A pipe crawler is lowered down a manhole on a rope yoke. Two of these brackets, one a side, hold the yoke's pins. When the rope goes slack at the bottom, the pin must leave backward by itself; under tension it must not.

Datum: axle height, midway between two tyres; x forward, z up.
- Tyres: 135 mm diameter, centred at x ±78, z 0. The bracket stands between them.
- Mounting: flat face 15 mm wide, two M5 threads at x 0, z −14.5 and 12.5.
- Yoke pin: 9 mm round, passing straight through. At rest its axis is at x 57.5, z 87.
- Stay below z 115.

Each bracket carries 235 N, a 2 g snatch included. The pull starts upward and swings forward to about 60° as the nose rises. It will knock against the shaft wall, wet and gritty. Yearly need: 300.

The tyres leave 21 mm between them, so the stem is 15 mm wide and both edges follow the tyres at 70.5 mm radius, 3 mm clear.

Above them the plate reaches forward to the pin. A notch 10.4 mm wide takes the 9 mm pin under tension. The pin must drop 6.7 mm before it can pass under the beak behind the notch. On a slack rope a straight slope of 26° from the notch's front wall, then a ramp of 20°, leads it out backward. The slope meets the pin with its axis at x 57.5, z 87, and gives a slack pin no rest: even a dimple 1 mm deep has edges that stand at about 39°, so on a level crawler the yoke's weight holds the pin there. The mouth leaves 4.5 mm for grit. The plate below the slope thins to 12.1 mm; there the pull at 60° gives 4140 N mm on 122 mm³, or 34 MPa, and 4 MPa of tension, less than at the upper screw hole. Leaving still needs a test.

The shape is flat, laser-cut from 5 mm plate. The weakest section is at the upper screw hole: 235 N x 57.5 mm on 238 mm³ gives 57 MPa. 7075-T6 leaves room for knocks, and for one hook that takes the whole load. The nose is rounded at 12 mm, so that it slides off edges, and two windows save weight.

The part in FreeCAD (millimetres):

```python
"""Hook bracket. Drawn flat: x forward, y up (the brief's z), from the ground below the rear tyre's axle; the brief's datum is at x 78, y 67.5. The yoke slides up the ramp and lifts in the notch; on a slack rope the same slope leads it out backward."""

import FreeCAD as App
import Part
from FreeCAD import Vector
from math import cos, radians, sin

TYRE_D = 135
AXLE_Z, AXLE_PITCH = TYRE_D / 2, 156
HOOK_X = AXLE_PITCH / 2
HOOK_T = 5
HOOK_SCREW_ZS = (53, 80)
STEM_W = 15
HOOK_ARCH = (AXLE_PITCH - STEM_W) / 2  # the hook's edges follow both tyres at this radius
YOKE_X = 135.5
YOKE_Z = 154.5
YOKE_D = 9
NOTCH_TOP_Z, NOTCH_R, BEAK_X, BEAK_Z, BEAK_H = 163.5, 5.2, 103, 162, 3.5
HOOK_NOSE, HOOK_NOSE_R, HOOK_HEEL, HOOK_CORNER_R, BEAK_R = (186, 143), 12, (58, 118), 3, 2
CLEAR = {1.6: 1.8, 2: 2.4, 2.5: 2.9, 3: 3.4, 4: 4.5, 5: 5.5, 6: 6.6}


def polar(r, angle):
    return r * cos(radians(angle)), r * sin(radians(angle))


def rear(a, r=HOOK_ARCH):
    return polar(r, a)[0], AXLE_Z + polar(r, a)[1]


def front(a, r=HOOK_ARCH):
    return AXLE_PITCH + polar(r, a)[0], AXLE_Z + polar(r, a)[1]


def arc(a, b, c):
    return Part.Arc(Vector(*a), Vector(*b), Vector(*c)).toShape()


def lines(*points):
    return [Part.LineSegment(Vector(*a), Vector(*b)).toShape() for a, b in zip(points, points[1:])]


def upright_edges(solid):
    return [e for e in solid.Edges if abs(e.CenterOfMass.z - HOOK_T / 2) < 0.01]


def corner_edges(solid, corners):
    middles = [Vector(x, y, HOOK_T / 2) for x, y in corners]
    return [e for e in upright_edges(solid) if any(e.CenterOfMass.distanceToPoint(m) < 0.01 for m in middles)]


foot, ramp = HOOK_SCREW_ZS[0] - 3, YOKE_Z - YOKE_D / 2 + 2  # the ramp ends at the notch's front wall, at 26 degrees, so that a slack pin finds no rest

outline = [arc((HOOK_X - STEM_W / 2, foot), (HOOK_X, foot - STEM_W / 2), (HOOK_X + STEM_W / 2, foot))]
outline += lines((HOOK_X + STEM_W / 2, foot), front(180))
outline.append(arc(front(180), front(130), front(70)))
outline += lines(front(70), HOOK_NOSE)
outline.append(arc(HOOK_NOSE, (163, 169), (136, 176.5)))
outline.append(arc((136, 176.5), (118, 173), (BEAK_X, BEAK_Z + BEAK_H)))
outline += lines((BEAK_X, BEAK_Z + BEAK_H), (BEAK_X, BEAK_Z), (YOKE_X - NOTCH_R, BEAK_Z), (YOKE_X - NOTCH_R, NOTCH_TOP_Z))
outline.append(arc((YOKE_X - NOTCH_R, NOTCH_TOP_Z), (YOKE_X, NOTCH_TOP_Z + NOTCH_R), (YOKE_X + NOTCH_R, NOTCH_TOP_Z)))
outline += lines((YOKE_X + NOTCH_R, NOTCH_TOP_Z), (YOKE_X + NOTCH_R, ramp), (110, 137), HOOK_HEEL, rear(40))
outline.append(arc(rear(40), rear(20), rear(0)))
outline += lines(rear(0), (HOOK_X - STEM_W / 2, foot))

hook = Part.Face(Part.Wire(outline)).extrude(Vector(0, 0, HOOK_T))
for r, corners in ((HOOK_NOSE_R, [HOOK_NOSE]), (HOOK_CORNER_R, [front(70), HOOK_HEEL, rear(40)]), (BEAK_R, [(BEAK_X, BEAK_Z), (BEAK_X, BEAK_Z + BEAK_H)])):
    hook = hook.makeFillet(r, corner_edges(hook, corners))

cutters = []
for points in (
    [(73.5, 90), (82.5, 90), (88, 104), (100, 123), (64.5, 111)],
    [(151, 145), (177, 142), (170, 155), (151, 167)],
):
    window = Part.Face(Part.Wire(lines(*points, points[0]))).extrude(Vector(0, 0, HOOK_T))
    cutters.append(window.makeFillet(1.5, upright_edges(window)))
for z in HOOK_SCREW_ZS:
    cutters.append(Part.makeCylinder(CLEAR[5] / 2, HOOK_T, Vector(HOOK_X, z, 0)))

result = hook.cut(cutters)
Part.show(result)
```
